A 300 g hand-held instrument should hang on the user's hand when the fingers relax. We need the rest that lies on top of the hand, behind the grip.

The grip is 25 mm wide with a half-round back, and leans 22° forward. Measure u forward from a line along the grip, and square to it; its back is at u = −41 mm. From u = 0.9 the front corners are bevelled at 45°. A level groove, 0.9 mm deep, runs round back and sides between 127.3 and 143.6 mm above the sole, follows the bevels, and ends in front at u = 2.9. In each side of the groove a further recess, 0.75 mm deep, runs from u = −1.75 to 2.7.

The load is 3 N downward on the rest. It must go on last, from behind, without tools, and leave no sharp edge toward the hand. Quantity: 3,000 a year.

The groove and its recesses suggest a clip: a U-shaped band that slides on from behind and snaps in. ABS bends enough for that and moulds with a good surface.

The band is about 1.1 mm thick, so it fills the groove and stands only 0.2 mm proud at its lower edge, and 0.3 mm at the back. Left sharp, even so low an edge would press into the hand that lies against it, so it is rounded by 0.3 mm: the round begins just below the grip's skin, and no corner stands out. Each arm ends in a 0.7 mm barb for the recess, and its tip turns in round the bevel. The tips stand 9.6 mm from the middle and must pass over the groove's floor at 11.6 mm. Spreading a straight arm of about 34 mm by these 2 mm strains it by 1.5 × 1.1 × 2 / 34² = 0.29 %, which ABS takes easily.

At the back the band sweeps out in a smooth curve to a flange 13 mm behind the grip, which lies on the hand. A solid flange would sink and cool slowly, so it is cored out from inside, where the grip hides the hollow. The band's inside widens slightly upward to release its core. The hollow lies across that draw, so it needs a slide of its own, which first draws 13 mm forward between the arms.

CAD program (CadQuery, mm):

```python
"""Hand rest.

Its sections are drawn in the instrument's axes: x forward, y up from the sole, z across.
The result lies in the grip's axes: x is the brief's u, and y runs up along the grip from a point 49.3 mm above the sole.
"""

import math
import cadquery as cq

HALF = 12.5
CROTCH = (47.5, 49.3)
LEAN = 22
GRIP_BACK = -41
BAND_LOW, BAND_HIGH, BAND_END, BAND_SUNK = 127.4, 143.5, 2.7, 0.9
BARB_AT, BARB = -1.5, 0.7
REST_PROFILE = [(-41.3, BAND_LOW), (-41.8, 130), (-43.1, 132.4), (-45.3, 134.2), (-48, 135.4), (-50.8, 136.6), (-52.9, 138.3), (-53.9, 140.7), (-54.2, BAND_HIGH)]
REST_END = cq.Plane(origin=(BAND_END, 103, 0), xDir=(0, 0, 1), normal=(1, -math.tan(math.radians(0.6)), 0))  # the ends of the hand rest, in the grip's axes


def slope(degrees):
    return math.tan(math.radians(degrees))


def grip_x(across, y):
    """Where a line along the grip crosses the height y."""
    return CROTCH[0] + across / math.cos(math.radians(LEAN)) + (y - CROTCH[1]) * slope(LEAN)


def band_section(y, back, half, corner, end, barb=0.0):
    """A level section of the hand rest, in the instrument's axes."""
    r, x = half - 0.5, lambda across: grip_x(across, y)
    step = [(x(BARB_AT), half), (x(BARB_AT), half - barb)] if barb else []
    side = [*step, (x(corner + barb), half - barb), (x(end), half - end + corner)]
    return (
        cq.Workplane("XZ", origin=(0, y, 0))
        .moveTo(x(back + r), half)
        .ellipseArc(x(r) - x(0), r, 90, 180)
        .lineTo(x(back), -0.5)
        .ellipseArc(x(r) - x(0), r, 180, 270)
        .polyline([(px, -pz) for px, pz in side] + side[::-1], includeCurrent=True)
        .close()
        .val()
    )


def rest_seat():
    """The room inside the band, which widens upward for its core."""
    sections = [band_section(y, GRIP_BACK + BAND_SUNK - grow, HALF - BAND_SUNK + grow, 0.55, 4, BARB) for y, grow in ((BAND_LOW - 1, 0), (BAND_HIGH + 1, 0.2))]
    return cq.Workplane(obj=cq.Solid.makeLoft(sections))


def rest_pocket():
    """The flange is cored out from inside."""
    sections = [
        cq.Workplane("YZ", origin=(x, 0, 0)).center((low + high) / 2, 0).rect(high - low, 2 * half).val()
        for x, low, high, half in ((28.8, 139, 141.6, 3.5), (32.5, 137.3, 141.65, 7), (38, 134.5, 141.7, 9), (55, 126, 141.8, 9.2))
    ]
    return cq.Workplane(obj=cq.Solid.makeLoft(sections, True))


band = cq.Solid.makeLoft([band_section(y, back, HALF + 0.2 + (y - BAND_LOW) * slope(0.7), 1.2, 3.7) for back, y in REST_PROFILE])

rest = (
    cq.Workplane(obj=band)
    # the lower edge is rounded, for the hand lies against it
    .faces("<Y")
    .edges()
    .fillet(0.3)
    .cut(rest_seat())
    .cut(rest_pocket())
    # from the instrument's axes into the grip's
    .translate((-CROTCH[0], -CROTCH[1], 0))
    .rotate((0, 0, 0), (0, 0, 1), LEAN)
    .cut(cq.Workplane(REST_END).rect(100, 100).extrude(10))
)

result = rest
```
